- One side of the fork that carries a robot's swinging mast; it also houses the chain that drives it.
- Datum: the pivot axis, at the cheek's inner face.
- Pivot: a 25 mm shaft in a plain bush 28 mm outside and 10 long. Chain pull loads it with 3.3 kN, downward.
- Sprocket: its hub starts 10.5 mm outside the inner face, and its toothed disc at 8.9, with a recess 35 mm across round the shaft. The chain is 17 wide, centred 12.5 mm out, and runs between 18.6 and 30.4 mm from the axis. The rear strand goes straight down through the foot. A tensioner below the foot leans the front one inward, by 4.7 mm at the foot's top and by 8.7 at the end of its travel.
- The open chain is laid over the sprocket from above, and its ends are joined below the foot.
- Foot: a side face with M8 threads 48 below the axis, at 0 and 49 mm behind it. Its top, 58 below, carries a 1 mm seal and reaches 66 behind and 44 ahead. M4 screws come up 7 mm outside the inner face, 10 and 59 behind.
- A cover closes the outer side, 22 mm out.
- A 50 mm O-ring rubs on the inner face.
- Outdoors; 100 a year.

The chain sets the section. A way 19 mm wide gives it 1 mm at each side and leaves a 3 mm inner wall, whose flat face the O-ring runs on.

Three millimetres cannot carry the bush alone. A 34 mm boss, 10 long, stands inside the chain's loop with 1.6 mm to spare. A rib 8 thick and 25 wide leads its load down to a solid island between the strands: 3,300/(25 x 8) = 17 MPa.

The island and a toe to the rear are left full depth. They take the M8 screws, four M3 threads for the cover and the two M4 threads that draw the cheek onto its seal.

From 26 mm below the axis upward there is no rim, so the sprocket stands bare and the chain drops over it. The cover has to bring that part of the wall.

It is milled from 6061 plate from both sides, and the foot's threads are tapped in a jig.

CAD program (FreeCAD, mm):

```python
"""Chain cheek. The left cheek; its inner face is z = 0. Round the sprocket it has no rim, so that the chain is laid on from above;
below, the strands pass an island that takes the screws, and a rib carries the bush's boss down to it."""

import math

import FreeCAD as App
import Part
from FreeCAD import Vector

Y = Vector(0, 1, 0)
Z = Vector(0, 0, 1)
LEAD_IN = 0.5
SHELL_ROWS = ((104, 196, 352, 26), (251, 187, 337, 46), (259, 181, 331, 42), (292, 178, 327, 40))
SHELL_WALL = 3
DECK_Z = SHELL_ROWS[-1][0]
FRAME_TOP = DECK_Z - SHELL_WALL
SHOULDER_Z = 357
LINK_R = 35
FORK_GAP = 17
CHEEK = 25
CHEEK_COVER = 3
TOE_Y = -66
TOE_Z = -37
TOE_R = 16
FOOT_PLATE = 10
CHEEK_BOTTOM = FRAME_TOP + FOOT_PLATE - SHOULDER_Z
CHEEK_SCREWS = ((-49, -48), (0, -48))
HOLD_DOWN_SCREWS, CHEEK_GAP = [(-24, y) for y in (-59, -10)], 1  # draw the chain cheek onto its gasket
COVER_SCREWS = ((3, -35), (-10, -35), (-37, -51), (-60, -51))
JOURNAL_BUSH, JOURNAL_BOSS = (28, 10), 34
CHAIN_WIDTH = 17
CHAIN_ROOM, CHAIN_WAY, ISLAND = 31.5, CHAIN_WIDTH + 2, (-16, 9, -29)  # the island in the chain's loop: its two sides and its top
CHEEK_SPLIT, CHEEK_RIB = -26, 8  # above the split the rim round the chain belongs to the cover
PITCH = {3: 0.5, 4: 0.7, 5: 0.8, 6: 1, 8: 1.25}
CLEARANCE = {3: 3.4, 4: 4.5, 5: 5.5, 6: 6.6, 8: 9}
COUNTERBORE = {4: (8, 4.5), 5: (10, 5.5), 6: (11, 6.5), 8: (15, 8.5)}


def at_height(points, z):
    return [(p[0], p[1], z) for p in points]


def outline(*corners, z=0):
    """A face from (x, y) or (x, y, corner radius), counter-clockwise."""
    points = [Vector(c[0], c[1], z) for c in corners]
    edges, ends = [], []
    for i, corner in enumerate(points):
        if len(corners[i]) == 2:
            ends.append((corner, corner))
            continue
        radius = corners[i][2]
        before = (points[i - 1] - corner).normalize()
        after = (points[(i + 1) % len(points)] - corner).normalize()
        half = before.getAngle(after) / 2
        start = corner + before * (radius / math.tan(half))
        end = corner + after * (radius / math.tan(half))
        middle = corner + (before + after).normalize() * (radius / math.sin(half) - radius)
        edges.append(Part.Arc(start, middle, end).toShape())
        ends.append((start, end))
    for this, following in zip(ends, ends[1:] + ends[:1]):
        edges.append(Part.LineSegment(this[1], following[0]).toShape())
    return Part.Face(Part.Wire(Part.sortEdges(edges)[0]))


def rounds(points, way, diameter, length):
    return [Part.makeCylinder(diameter / 2, length, Vector(*p), way) for p in points]


def cones(points, way, mouth, bottom):
    return [Part.makeCone(mouth / 2, bottom / 2, (mouth - bottom) / 2, Vector(*p), way) for p in points]


def seats(points, way, diameter, depth):
    """Bores for bearings and pilots, with their lead-in."""
    return rounds(points, way, diameter, depth) + cones(points, way, diameter + 2 * LEAD_IN, diameter)


def tapped(points, way, size, depth):
    return rounds(points, way, size, depth) + rounds(points, way, size - PITCH[size], depth + 3 * PITCH[size])


def counterbored(points, way, size, depth):
    return rounds(points, way, CLEARANCE[size], depth) + rounds(points, way, *COUNTERBORE[size])


def cheek_body(depth, gap=0):
    foot = outline(
        (TOE_Y, CHEEK_BOTTOM + gap), (LINK_R, CHEEK_BOTTOM + gap), (LINK_R, 0), (-LINK_R, 0), (-LINK_R, TOE_Z, 7), (TOE_Y, TOE_Z, TOE_R),
        z=-depth,
    ).extrude(Z * depth)
    head = Part.makeCylinder(LINK_R, depth, Vector(0, 0, -depth), Z, 180)
    return foot.fuse(head).removeSplitter()


def chain_room(depth):
    strands = Part.makeBox(2 * CHAIN_ROOM, -CHEEK_BOTTOM, CHAIN_WAY, Vector(-CHAIN_ROOM, CHEEK_BOTTOM, -depth))
    above = Part.makeBox(4 * LINK_R, 2 * LINK_R, CHAIN_WAY, Vector(-2 * LINK_R, CHEEK_SPLIT, -depth))
    island = outline((left, 2 * CHEEK_BOTTOM), (right, 2 * CHEEK_BOTTOM), (right, top, 3), (left, top, 3), z=-depth)
    return strands.fuse(above).removeSplitter().cut(island.extrude(Z * CHAIN_WAY))


def rib_web(radius):
    """The rib from the island up to the boss, with a fillet on each side of the boss."""
    boss = JOURNAL_BOSS / 2
    edges, feet, heads = [], [], []
    for side, out in ((left, -1), (right, 1)):
        x = side + out * radius
        centre = Vector(x, -math.sqrt((boss + radius) ** 2 - x ** 2), 0)
        foot = Vector(side, centre.y, 0)
        head = centre * (boss / (boss + radius))
        middle = centre + ((foot - centre) + (head - centre)).normalize() * radius
        edges.append(Part.Arc(foot, middle, head).toShape())
        feet.append(foot)
        heads.append(head)
    edges.append(Part.Arc(heads[0], Vector(0, -boss, 0), heads[1]).toShape())
    corners = [feet[0], Vector(left, top - 10, 0), Vector(right, top - 10, 0), feet[1]]
    edges += Part.makePolygon(corners).Edges
    face = Part.Face(Part.Wire(Part.sortEdges(edges)[0]))
    return face.extrude(Z * -CHEEK_RIB)


depth, (left, right, top), (seat, length) = CHEEK - CHEEK_COVER, ISLAND, JOURNAL_BUSH
cheek = cheek_body(depth, CHEEK_GAP).cut(chain_room(depth))
boss = Part.makeCylinder(JOURNAL_BOSS / 2, length, Vector(0, 0, -length))
cheek = cheek.fuse([boss, rib_web(7)]).removeSplitter()

cutters = seats([(0, 0, -length)], Z, seat, length)
cutters += counterbored(at_height(CHEEK_SCREWS, -depth), Z, 8, depth)
cutters += tapped(at_height(COVER_SCREWS, -depth), Z, 3, 8)
cutters += tapped([(y, CHEEK_BOTTOM + CHEEK_GAP, x + FORK_GAP) for x, y in HOLD_DOWN_SCREWS], Y, 4, 10.5)
for cutter in cutters:
    cheek = cheek.cut(cutter)

result = cheek
Part.show(result)
```
